- This tube leads microwaves of 13.5 and 19 mm wavelength from a dish's focus to two probes behind the dish.
- Datum: the back of the dish's 6 mm carrier plate, on the dish's axis.
- The plate has a 16.1 mm hole; the tube ends flush with its back.
- The focus lies at 192.4 mm. A small reflector, 16 mm ahead of the tube's mouth, makes the mouth appear 28.8 mm further forward. That image must lie in the focus.
- The reflector and its support plug into the mouth and weigh about 40 g.
- A disc 0.5 mm thick closes the rear end. The probes are 2.2 mm coaxial lines that enter from opposite sides at 4.5 mm. They lie in a 6 mm wide slot through the plate, which runs along x to both sides of its hole.
- 7 g at launch; vacuum. Three a year.

A round tube passes waves up to 1.7 times its bore. A 13 mm bore reaches 22 mm, so both channels get through. Drawn 6061 tube of 16 x 1.5 mm has that bore and fits the plate's hole, so it only needs sawing and one drilling.

The length follows from the focus: 192.4 - 28.8 = 163.6 mm, rounded to 164.

One 3 mm hole goes through both walls at 4.5 mm and admits both probes in line. They then stand 4 mm ahead of the closing disc. That is near a quarter of the 17 mm that the 13.5 mm wave measures inside the tube. For the 19 mm wave it is short, so that channel's coupling is to be tested.

The mouth's 40 g pull with 3 N at launch. On 170 mm that bends the tube at about 2 MPa.

The part in build123d (millimetres):

```python
"""Radiometer feed tube."""

from build123d import *

CRADLE_T = 6
RADIOMETER_R = 242.5
RADIOMETER_DEPTH = 75
RADIOMETER_FLAT = 50
RADIOMETER_T = 2
RADIOMETER_F = (RADIOMETER_R**2 - RADIOMETER_FLAT**2) / (4 * RADIOMETER_DEPTH)
FOCUS_Z = CRADLE_T + RADIOMETER_T + RADIOMETER_F - RADIOMETER_FLAT**2 / (4 * RADIOMETER_F)
PROBE_Z = 4.5
FEED_GAP = 16
FEED_IMAGE = 1.8 * FEED_GAP  # the reflector mirrors the tube's mouth so far ahead of it, seen through the reflector's plastic support; that image lies at the focus
WAVEGUIDE = (16, 1.5, round(FOCUS_Z - FEED_IMAGE))  # the 13 mm bore passes waves up to 22 mm; the channels are 13.5 and 19 mm
X = Vector(1, 0, 0)
Z = Vector(0, 0, 1)
UP, DOWN = (Align.CENTER, Align.CENTER, Align.MIN), (Align.CENTER, Align.CENTER, Align.MAX)
CUT = Mode.SUBTRACT


def at(point, way=Z, across=None):
    return Plane(origin=tuple(point), z_dir=tuple(way), x_dir=across and tuple(across)).location


def rod(d, low, high, where=Location(), mode=Mode.ADD):
    with Locations(where * Pos(0, 0, low)):
        Cylinder(d / 2, high - low, align=UP, mode=mode)


def drilled(places, d, depth):
    with Locations(*places):
        Cylinder(d / 2, depth, align=DOWN, mode=CUT)


def tube(size, length):
    with BuildPart() as part:
        rod(size[0], 0, length)
        rod(size[0] - 2 * size[1], 0, length, mode=CUT)
    return part.part


with BuildPart() as part:
    add(tube(WAVEGUIDE[:2], WAVEGUIDE[2]))
    drilled([at((WAVEGUIDE[0] / 2, 0, PROBE_Z), X)], 3, WAVEGUIDE[0])

result = part.part
```
